On each side of a serving robot a drive arm and a castor arm swing about one shaft. Design that shaft; 400 are needed a year. Distances run inward from the drive arm's outer face.

- Drive arm: 0 to 20, bore 16 H7. The shaft turns with it.
- Fork block: 21 to 61, with plain bushes of 16.03 bore at 20–29 and 53–62, flanges included.
- Castor arm: on two more such bushes, 30 to 52, and free to turn.
- Swing: up to 6 degrees from level, on wet floors.
- Load: the wheel, centred 28 outside the datum, pushes up with 220 N at a sill, and sideways with 100 N at the floor, 66 below the shaft.
- Room: the tyre turns 5 outside the datum; inward there is space to 80.
- The arms must not drift along the shaft, and must come apart for repair.

The shaft has to grip one arm and run freely in the bushes of two other parts. I turn both diameters in one pass from stainless 303, which resists the wet and runs well against plain bushes.

The first 19.5 mm is 16.03 in diameter and presses into the drive arm. The rest is 15.96, a running fit in the 16.03 bushes. A head of 20 × 2 stops against the arm's outer face and leaves 3 mm to the tyre. At the far end a 12 mm groove, starting at 62.3, takes an E-clip with 0.3 mm of end play. The tip ends at 66.2 with a chamfer, so it enters the bushes easily.

Bending peaks at the outer block bush, 53 mm from the wheel's middle: 220 × 53 + 100 × 66 = 18.3 N m. On a 16 mm section that is 46 MPa, a small part of what 303 bears.

The part in CadQuery (millimetres):

```python
"""Rocker shaft."""

import cadquery as cq

ARM_W = 20
BLOCK_W = 40
ROCKER_D = 16
ROCKER_TIGHT = 0.03
ROCKER_HEAD = (20, 2)
ROCKER_CLIP = (12, 23, 1.3)
BUSH_FLANGE = 1
PIN_PLAY = 0.04
CLIP_PLAY = 0.3


def pin_profile(grip, d, head, clip, seat):
    """Headed pin with a groove for its clip. The head bears on z = 0; the seat under it is a press fit."""
    r, tight, groove = (d - PIN_PLAY) / 2, (d + ROCKER_TIGHT) / 2, grip + CLIP_PLAY
    end = groove + clip[2] + 0.05
    return [
        (0, -head[1]),
        (head[0] / 2, -head[1]),
        (head[0] / 2, 0),
        (tight, 0),
        (tight, seat - 0.5),
        (r, seat),
        (r, groove),
        (clip[0] / 2, groove),
        (clip[0] / 2, end),
        (r, end),
        (r, end + 2),
        (r - 0.5, end + 2.5),
        (0, end + 2.5),
    ]


ROCKER_GRIP = ARM_W + BLOCK_W + 2 * BUSH_FLANGE
ROCKER_SHAFT = pin_profile(ROCKER_GRIP, ROCKER_D, ROCKER_HEAD, ROCKER_CLIP, ARM_W)

result = (
    cq.Workplane("XZ")
    .polyline(ROCKER_SHAFT)
    .close()
    .revolve(360, (0, 0, 0), (0, 1, 0))
)
```
